This is the lens over a blue 5 mm LED in a toy robot's forearm; it must glow over its whole area and stay in when a child pushes or pulls at it. The forearm is a round shell, 1.8 mm thick, with an oval opening 36 mm along the arm and 41 mm across, split lengthwise between two halves. From the opening's centre, the shell's outer radius, without a raised rim of 1.3 mm round the opening, is 28.4 mm at 15 mm toward the hand, 29.4 mm at 2 mm toward the hand and 26.8 mm at 12 mm toward the elbow. Two ribs inside have flat faces 13.3 mm from the arm's axis, 9 mm to each side of the centre along the arm. The LED's tip is 16.6 mm from the axis. We need 120,000 a year.

Polycarbonate is tough enough for a part that sticks out of an arm. We take a light-diffusing blue grade, which glows wherever light falls on it; a clear one would only show the LED behind it. Injection moulding gives the curved face directly.

The window part follows the forearm's curve 0.3 mm proud and is 0.2 mm smaller than the opening all round. Behind it a flange, about 1.2 mm thick, reaches roughly 1 mm past the opening's edge, so the dome cannot be pulled out once the two halves have closed on it. Two 3.2 mm posts reach inward to 13.4 mm from the axis, just off the ribs, and stop it from being pushed in. No screw or glue shows through the lit plastic.

Stepped plates on the outside stand up to 2.2 mm above the forearm's curve. The wall behind the window is cored to 1.5 mm beside them. With a plain core it would be 2.6 mm under the large plate and 3.4 mm under the two small ones, over twice the rest. Such thick patches can sink or hold voids, and a diffusing plastic glows darker there. So the core rises by 1.1 mm behind the large plate, from 1.5 mm inside its edge; that leaves 1.5 mm there, and 2.3 mm under the small plates, which still glow slightly darker. Solid posts would be about 3.5 mm thick at their roots and cause sinks or voids too; each is therefore a cross of two webs, 3.2 mm wide and 1 mm thick at the tip, and 1.3 mm thick at the root. All faces draw along one direction.

To glow over its whole area, the dome must also be lit over its whole area. A usual clear 5 mm LED throws its light about 15° to each side; at the window's inside, 12.6 mm beyond its tip, that is a spot about 12 mm wide (5 + 2 x 12.6 x tan 15°) in a window of 36 x 41 mm. We therefore ask the forearm's designer for a wide-angle 5 mm LED of about 120°, and for a deeper seat; without both, only the middle of the dome glows. Across the arm the window curves down, and its edge, 20.3 mm out, is only 21.7 mm above the arm's axis; from a tip at 16.6 mm, light at 60° is just 11 mm out at that height (2.5 + 5.1 x tan 60°). The LED's seat in the forearm must move inward until the tip is 10 mm from the axis, 6.6 mm deeper than now, which gives 23 mm (2.5 + 11.7 x tan 60°). There the seat comes within 2 mm of the screw tube on its elbow side, and should be joined to it, so that the forearm's mould needs no thin blade between them. Such an LED is half as bright at 60°, so the dome's edge glows fainter than its middle.

The part in build123d (millimetres):

```python
"""Dome. The origin lies on the arm's axis under the opening's centre, with Y toward the elbow and Z outward.

FOREARM and DOME_POSTS are measured from the cuff, the forearm's end at the hand, which is 33 mm (DOME_AT) from the opening's centre.
Moulded in light-diffusing blue polycarbonate, for an LED of about 120° whose tip is 10 mm from the axis.
"""

import math
from bisect import bisect
from functools import cache
from itertools import accumulate
from build123d import *

WALL = 1.8
DRAFT = 1
SKIN_DRAFT = 1.5
RIB_DRAFT = 0.6
SHUT_DRAFT = 3
CORNER, ROOT = 0.9, 0.5  # radius of an inside corner between walls, and at the root of a rib or a journal
PAST = 12  # how far a spigot may reach across a parting
DEEPEST = 64  # higher than any half shell


def corners(outline):
    return [p for item in outline for p in (item if isinstance(item, list) else [item])]


def mapped(outline, change):
    return [[change(p) for p in item] if isinstance(item, list) else change(item) for item in outline]


def flipped(outline):
    """The outline's mirror image across a = 0."""
    return mapped(outline, lambda p: (-p[0], p[1]))


def backwards(run):
    return [item[::-1] if isinstance(item, list) else item for item in run[::-1]]


def symmetric(half):
    return half + backwards(flipped([p for p in half if isinstance(p, list) or p[0]]))


def rect(a0, a1, b0, b1):
    return [(a0, b0), (a1, b0), (a1, b1), (a0, b1)]


FOREARM = [(0, -0.4), (21, 0.6), (23, 2), [(25.4, 7), (28.4, 18), (29.4, 31), (26.8, 45), (19.8, 56)], (9, 62), (0, 62.5)]  # radius, and distance behind the cuff
DOME_AT, DOME_HALF, DOME_BACK, DOME_POSTS, DOME_POST_A = 33, (18, 20.5), -3.1, (24, 42), 13.4


def oval(a, b, half_a, half_b):
    return [[(a + half_a * math.sin(k * math.pi / 8), b + half_b * math.cos(k * math.pi / 8)) for k in range(16)]]


def polar(r, degrees, at=(0, 0)):
    return at[0] + r * math.cos(math.radians(degrees)), at[1] + r * math.sin(math.radians(degrees))


def slope(degrees):
    return math.tan(math.radians(degrees))


def inset(outline, by):
    """The outline with every side moved inward by that much."""
    ring = corners(outline)
    hand = math.copysign(1, sum(p[0] * q[1] - q[0] * p[1] for p, q in zip(ring, ring[1:] + ring[:1])))
    moved = {}
    for before, p, after in zip(ring[-1:] + ring, ring, ring[1:] + ring[:1]):
        u, v = (Vector(a[1] - b[1], b[0] - a[0]).normalized() for a, b in ((before, p), (p, after)))
        shift = (u + v) * (hand * by / (1 + u.dot(v)))
        moved[p] = p[0] + shift.X, p[1] + shift.Y
    return mapped(outline, moved.get)


def drawn(outline, place):
    """The outline as a closed wire, each point where place puts it."""
    points, edges = mapped(outline + outline[:1], lambda p: place(*p)), []
    if len(outline) == 1:
        return Wire([Edge.make_spline(points[0], periodic=True)])
    for k, item in enumerate(points[1:], 1):
        if isinstance(item, list):
            edges.append(Edge.make_spline([points[k - 1], *item, points[k + 1]]))
        elif not isinstance(points[k - 1], list):
            edges.append(Edge.make_line(points[k - 1], item))
    return Wire(edges)


def section_of(profile, place):
    """The profile as a face. A corner that has a third number is rounded by that radius."""
    face = Face(drawn(mapped(profile, lambda p: p[:2]), place))
    for a, b, radius in (p for p in corners(profile) if len(p) > 2):
        face = face.fillet_2d(radius, face.vertices().sort_by_distance(place(a, b))[:1])
    return face


def smoothed(rows, count=160):
    """Close rows on curves that pass through the given ones and never overshoot them."""
    steps = [math.hypot(q[0] - p[0], max(abs(v - u) for u, v in zip(p[1:4], q[1:4]))) for p, q in zip(rows, rows[1:])]
    rates = [[(v - u) / h for u, v in zip(p, q)] for p, q, h in zip(rows, rows[1:], steps)]
    slopes = [rates[0], *([2 * u * v / (u + v) if u * v > 0 else 0 for u, v in zip(p, q)] for p, q in zip(rates, rates[1:])), rates[-1]]
    out = []
    for i in range(count + 1):
        s, k = i * sum(steps) / count, 0
        while k < len(steps) - 1 and s > steps[k]:
            s, k = s - steps[k], k + 1
        t, h = s / steps[k], steps[k]
        out.append([(1 + 2 * t) * (1 - t) ** 2 * u + t * (1 - t) ** 2 * h * du + t * t * (3 - 2 * t) * v + t * t * (t - 1) * h * dv
                    for u, v, du, dv in zip(rows[k], rows[k + 1], slopes[k], slopes[k + 1])])
    return out


def grown(rows, by, count=16):
    """Evenly spaced rows of the surface that lies so far outside the rows' own (inside, if negative)."""
    fine = smoothed(rows)
    levels = [row[0] for row in fine]

    def value(column, b):
        k = min(max(bisect(levels, b), 1), len(fine) - 1)
        t = min(max((b - levels[k - 1]) / (levels[k] - levels[k - 1]), 0), 1)
        return fine[k - 1][column] * (1 - t) + fine[k][column] * t

    def rolled(column, way, b):
        reach = [way * value(column, b + by * math.sin(t / 8)) + by * math.cos(t / 8) for t in range(-12, 13)]
        return way * (max(reach) if by > 0 else min(reach))

    first, last = levels[0] - by, levels[-1] + by
    spots = [first + (b - levels[0]) * (last - first) / (levels[-1] - levels[0]) for b in levels]
    out = [(b, rolled(1, -1, b), rolled(2, 1, b), rolled(3, 1, b), value(4, b)) for b in spots]
    run = [0, *accumulate(math.dist(p[:4], q[:4]) for p, q in zip(out, out[1:]))]
    picks = [(min(bisect(run, s), len(run) - 1), s) for s in (run[-1] * k / count for k in range(count + 1))]
    return [[u + (v - u) * (s - run[k - 1]) / (run[k] - run[k - 1]) for u, v in zip(out[k - 1], out[k])] for k, s in picks]


def arch(a0, a1, high, fullness, lean):
    """Thirteen evenly spaced points (a, h) over half a section, whose flanks lean inward."""
    middle, half = (a0 + a1) / 2, (a1 - a0) / 2
    fine = []
    for k in range(201):
        c, rise = math.cos(k * math.pi / 200), abs(math.sin(k * math.pi / 200)) ** (2 / fullness) * (0 < k < 200)
        fine.append((middle + (half - min(lean * high, half / 2) * rise) * math.copysign(abs(c) ** (2 / fullness), c), high * rise))
    run = [0, *accumulate(math.dist(p, q) for p, q in zip(fine, fine[1:]))]
    picks = [(min(bisect(run, s), 200), s) for s in (run[-1] * k / 12 for k in range(13))]
    return [tuple(u + (v - u) * (s - run[k - 1]) / (run[k] - run[k - 1]) for u, v in zip(fine[k - 1], fine[k])) for k, s in picks], run[-1] / 12


class Side:
    """One side of a parting plane. Places are (a, b) in the plane and the height h above it, toward the mould's cavity."""

    def __init__(self, plane, way=1):
        self.plane, self.way, self.pull = plane, way, plane.z_dir * way

    def at(self, a, b, h=0):
        return self.plane.origin + self.plane.x_dir * a + self.plane.y_dir * b + self.pull * h

    def tilted(self, origin, degrees):
        """The same side, measured from another origin and along turned axes."""
        return Side(Plane(self.at(*origin), self.at(*polar(1, degrees)) - self.at(0, 0), self.plane.z_dir), self.way)

    def loft(self, *levels):
        """Straight faces between outlines, each given as (h, outline)."""
        return Solid.make_loft([drawn(outline, lambda a, b: self.at(a, b, h)) for h, outline in levels], ruled=True)

    def prism(self, outline, h0, h1, draft=DRAFT, true_at=None):
        """An outline drawn up from h0 to h1. It narrows on the way, or widens if the draft is negative."""
        level = h0 if true_at is None else true_at
        return self.loft(*((h, inset(outline, (h - level) * slope(draft))) for h in (h0, h1)))

    def notch(self, outline, high, draft=DRAFT):
        """An opening that runs out into the parting."""
        return self.prism(outline, -1, high, draft, true_at=0)

    def rib(self, outline, h0, h1=DEEPEST):
        """A rib that stands on the shell's inside and ends at h0."""
        return self.prism(outline, h0, h1, -RIB_DRAFT)

    def post(self, at, d, h0, h1, draft=DRAFT):
        """A round of diameter d at h0."""
        base = Plane(self.at(*at, h0), self.plane.x_dir * 0.6 + self.plane.y_dir * 0.8, self.pull)
        return Solid.make_cone(d / 2, d / 2 - (h1 - h0) * slope(draft), h1 - h0, base) if draft else Solid.make_cylinder(d / 2, h1 - h0, base)

    def lathe(self, at, profile):
        """A profile of (radius, h) turned about the pull."""
        return Solid.revolve(section_of(profile, lambda r, h: self.at(*polar(r, 53, at), h)), 360, Axis(self.at(*at), self.pull))

    def journal(self, profile):
        """A profile of (radius, b) turned about the b axis, which lies in the parting."""
        return Solid.revolve(section_of(profile, lambda r, b: self.at(0, b, -r)), 360, Axis(self.at(0, 0), self.plane.y_dir))

    def band(self, profile, stations, draft=3):
        """A profile of (a, h) drawn along b through stations (b, shift in a); its two flanks lean together."""
        leans = [slope(draft), *[0] * (len(stations) - 2), -slope(draft)]
        return Solid.make_loft([section_of(profile, lambda a, h: self.at(a + shift, b + lean * h, h)).outer_wire() for (b, shift), lean in zip(stations, leans)], ruled=True)

    def hull(self, points):
        return ConvexPolyhedron([tuple(self.at(*p)) for p in points], align=Align.NONE, mode=Mode.PRIVATE).solid()

    def rounded(self, solid, radius=CORNER):
        """The solid with all its edges rounded but those of its foot, which looks toward the parting."""
        foot = solid.faces().sort_by(Axis(self.at(0, 0), self.pull))[0]
        return solid.fillet(radius, solid.edges() - foot.edges())

    def softened(self, prism, radius=ROOT):
        """The prism with its edges along the pull rounded."""
        return prism.fillet(radius, prism.edges().filter_by(lambda edge: abs((edge % 0.5).dot(self.pull)) > 0.9))

    def coved(self, room):
        """The room in a shell, rounded where its wall meets the flat end at its least b."""
        end = room.faces().sort_by(Axis(self.at(0, 0), self.plane.y_dir))[0]
        return room.fillet(CORNER, end.edges().sort_by(SortBy.LENGTH)[-1:])

    def shut_off(self, core, b0=-400, b1=400, half=400):
        """The part of a core that stands out through an opening, cut off at a slant, on which the cavity shuts."""
        return core & self.prism(rect(-half, half, b0, b1), -40, 40, SHUT_DRAFT, true_at=0)

    def beyond(self):
        """All that lies on the other side of the parting."""
        return self.prism(rect(-500, 500, -500, 500), -100, 0, 0)

    def footing(self):
        """Stock for the spigots and bosses that reach across the parting."""
        return self.prism(rect(-400, 400, -400, 400), -PAST, -0.3, 0)

    def arches(self, rows, by, sunk):
        rows = grown([(r[0], r[1], r[2], r[3 if self.way > 0 else 4], r[5]) for r in rows], by)
        for b, a0, a1, high, fullness in rows:
            shear = slope(SKIN_DRAFT) * bool(sunk) * (1 - 2 * (b - rows[0][0]) / (rows[-1][0] - rows[0][0]))
            lean = slope(SKIN_DRAFT * max(1, fullness - 4))  # square sections need more draft
            points, step = arch(a0, a1, high + sunk, fullness, lean)
            ways = [(self.at(-lean, up * shear, up) - self.at(0, 0)) * step for up in (1, -1)]
            yield Edge.make_spline([self.at(a, b + shear * (h - sunk), h - sunk) for a, h in points], ways, parameters=list(range(13)), scale=False)

    @cache
    def body(self, rows, by=0):
        """This side's half of the smooth solid through the rows, grown by so much."""
        sunk = 0.6 - by / 20
        return Solid.make_loft([Wire([edge, Edge.make_line(edge @ 1, edge @ 0)]) for edge in self.arches(rows, by, sunk)])

    def whole(self, rows, by=0):
        """Both halves of that solid as one."""
        other = Side(self.plane, -self.way)
        return Solid.make_loft([Wire(pair) for pair in zip(self.arches(rows, by, 0), other.arches(rows, by, 0))])

    def panel(self, rows, outline, rise, true_at, draft=3):
        """A patch of the body's surface, raised by so much."""
        return self.body(rows, rise) & self.prism(outline, -2, DEEPEST, draft, true_at)

    def backing(self, rows, outline, rise, true_at, draft=3):
        """The room behind such a patch, which keeps the wall even."""
        return self.panel(rows, inset(outline, WALL), rise - WALL, true_at, draft)

    def dent(self, rows, outline, floor, true_at, draft=2):
        """What is taken away to sink a patch down to a surface that lies so far outside the body's."""
        return self.prism(outline, max(true_at - 16, -2), true_at + 16, -draft, true_at) - self.body(rows, floor)

    def facing(self, at, degrees):
        """A side that stands across this one at that place and is pulled along the parting; its b is this side's h."""
        pull = self.at(*polar(1, degrees)) - self.at(0, 0)
        return Side(Plane(self.at(*at), self.pull.cross(pull), pull))

    def seat(self, at, h):
        """Where a screw or pin stands, with its head toward the cavity."""
        return Location(Plane(self.at(*at, h), self.plane.x_dir, self.pull))

    def depth(self, solid, at):
        """How high the solid stands over that place."""
        return max((point - self.at(*at)).dot(self.pull) for point, _ in solid.find_intersection_points(Axis(self.at(*at), self.pull)))


def level(z):
    return Plane.XY.offset(z)


def swollen(profile, by):
    """A turned profile that starts and ends on its axis, grown by so much."""
    return mapped(inset(profile, -by), lambda p: (0 if abs(p[0] + by) < 1e-6 else p[0], p[1]))


DOME = Side(Plane((0, 0, 0), (0, 1, 0), (0, 0, 1)))  # the dome's own frame: a along the forearm, h outward from its axis
DOME_AXIS = Side(Plane((0, -DOME_AT, 0), (1, 0, 0), (0, 0, 1)))
DOME_PLATE = symmetric([(0, -9), (9, -9), (16, -4), (16, 4), (9, 9), (0, 9)])  # the large plate on the outside


@cache
def dome_skin():
    long, wide = DOME_HALF
    with BuildPart() as skin:
        add(DOME_AXIS.journal(swollen(FOREARM, 0.3)) & DOME.prism(oval(0, 0, long - 0.2, wide - 0.2), 10, 40, DRAFT, true_at=24))
        add(DOME_AXIS.journal(swollen(FOREARM, 1.4)) & DOME.prism(DOME_PLATE, 11, 40, 5, true_at=27))
        add([DOME_AXIS.journal(swollen(FOREARM, 2.2)) & DOME.prism(rect(a - 3, a + 3, -4.5, 4.5), 12, 40, 5, true_at=28) for a in (-11, 11)])
        add(DOME_AXIS.journal(swollen(FOREARM, -WALL - 0.12)) & DOME.prism(oval(0, 0, long + 1.2, wide + 1.5), 9, 40, SHUT_DRAFT, true_at=18))
    return skin.part


@cache
def dome_hollow():
    with BuildPart() as hollow:
        add([DOME_AXIS.shut_off(DOME_AXIS.journal(swollen(FOREARM, DOME_BACK)), 8), Side(DOME.plane.offset(15)).beyond()])  # the flange's sides end in a land
        add(DOME_AXIS.journal(swollen(FOREARM, -1.2)) & DOME.prism(oval(0, 0, DOME_HALF[0] - 2.2, DOME_HALF[1] - 2.2), 13, 40, DRAFT, true_at=24))
        add(DOME_AXIS.journal(swollen(FOREARM, -0.1)) & DOME.prism(inset(DOME_PLATE, 1.5), 14, 40, 5, true_at=27))  # keeps the wall at 1.5 behind the large plate
        add([DOME.rib(rect(b - DOME_AT - long, b - DOME_AT + long, -wide, wide), DOME_POST_A, 40)
             for b in DOME_POSTS for long, wide in ((1.6, 0.5), (0.5, 1.6))], mode=Mode.SUBTRACT)  # each post is a cross of two webs
    return hollow.part


with BuildPart() as dome:
    add(dome_skin())
    add(dome_hollow(), mode=Mode.SUBTRACT)

result = dome.part
```
